A post driver's hammer is clamped between two steel plates by four M20 bolts. Each bolt passes through one of these spacers, which stops the plates from being drawn in too far. 480 a year.

The plates stand 200 mm apart. A 1 mm shim lies inside each, and the hammer's head, 198 mm across its flats, fills the rest. The shims also cover the spacers' ends. The head must be gripped first: by estimate, drawing the plates in by 0.4 mm beside it gives the 190 kN of grip that is wanted. Any further bolt force goes into the spacers; allow 60 kN on each.

At the lower two bolts, the hammer's flank is 19 mm from the bolt's axis. A shoulder of the hammer lies 18 mm above those bolts' axes, and its end face 18 mm below the upper ones; the spacers must keep it from slipping endways there. Everything here shakes hard and gets wet.

Length is what matters in this part. A spacer as long as the head is wide would take bolt force from the start and leave the hammer loose. I make it 198 - 0.4 = 197.6 mm, so the plates grip the head before they reach the spacers.

Thick-walled S235 tube is sawn and then faced to length, since a saw alone won't hold a few tenths or leave square ends. Zinc plating keeps rust off.

The bore is 22 mm, an easy fit over an M20 bolt. The outside is 36 mm, so the spacers just meet the hammer's shoulder and end face and hold it endways. It leaves 1 mm to the hammer's flank. That gives a 7 mm wall and 638 mm² of metal. At 60 kN the stress is 94 MPa, well under the 235 MPa at which the tube would start to shorten for good; at 94 MPa it gives by only 0.09 mm, and springs back.

CAD program (CadQuery, mm):

```python
"""Spacer."""

import cadquery as cq

CLEAR = {4: 4.5, 6: 6.6, 8: 9, 10: 11, 12: 13.5, 16: 17.5, 20: 22}
CARRIAGE_GAP = 200
SPACER_D = 36
SHIM_T = 1
CLAMP_BITE = 0.4
HEAD_FLATS = CARRIAGE_GAP - 2 * SHIM_T


spacer = (
    cq.Workplane("XY")
    .circle(SPACER_D / 2)
    .circle(CLEAR[20] / 2)
    .extrude((HEAD_FLATS - CLAMP_BITE) / 2, both=True)
)

result = spacer
```
